- Fixed plate under a drone; a camera head stands on it through four rubber dampers.
- Datum: the head's vertical pan axis.
- Hangs from four posts, 5 mm across, with M3 threads, on a rectangle of 96 x 78 mm.
- Dampers on 68 x 60 mm. Each snaps into a hole by an 8 mm neck that is 3 mm long.
- The head's pan motor, 47 mm across, passes down through the plate. Just below it turns a drum, 52 mm across. Both may sway 4 mm any way.
- The head weighs about 1.2 kg; in a 3 g landing that is 35 N.
- The plate must not ring with the propellers.
- 100 a year.

The dampers' necks settle the thickness at 3 mm. In aluminium that is stiff for 35 N, so the movement happens in the rubber and not in the plate.

The opening is 60 mm: the 52 mm drum and 4 mm all round, so that it can rise into the opening when the head bounces. Between the opening and the damper holes 11 mm of metal are left, and about as much from there to the post holes.

Outside it is 116 x 96 mm with 6 mm corners, which puts the post holes' centres 10 and 9 mm from the edges.

The shape is flat and has no threads, so it is cut by laser from 5052 sheet and anodised. The damper holes are 8 mm, the necks' own size, so the dampers do not rattle. The post holes are 3.4 mm.

CAD program (build123d, mm):

```python
"""Damper plate."""

from build123d import *

DAMPER_PLATE_T = 3
LOWER_PLATE = (116, 96)
DAMPER_NECK = 8
DAMPERS = (68, 60)
GIMBAL_POSTS = (96, 78)
DAMPER_SWAY = 4                          # all that hangs on the dampers keeps this far from the airframe
PAN_D = 52
CLEAR = {2: 2.4, 2.2: 2.6, 2.5: 2.9, 2.9: 3.3, 3: 3.4, 4: 4.5, 5: 5.5, 6: 6.6}
SIDES = (-1, 1)


def grid(width, length):
    return [(i * width / 2, j * length / 2) for i in SIDES for j in SIDES]


def holes(points, d):
    with Locations(*points):
        Circle(d / 2, mode=Mode.SUBTRACT)


with BuildPart() as part:
    with BuildSketch():
        RectangleRounded(*LOWER_PLATE, 6)
        holes([(0, 0)], PAN_D + 2 * DAMPER_SWAY)
        holes(grid(*DAMPERS), DAMPER_NECK)
        holes(grid(*GIMBAL_POSTS), CLEAR[3])
    extrude(amount=DAMPER_PLATE_T)

result = part.part
```
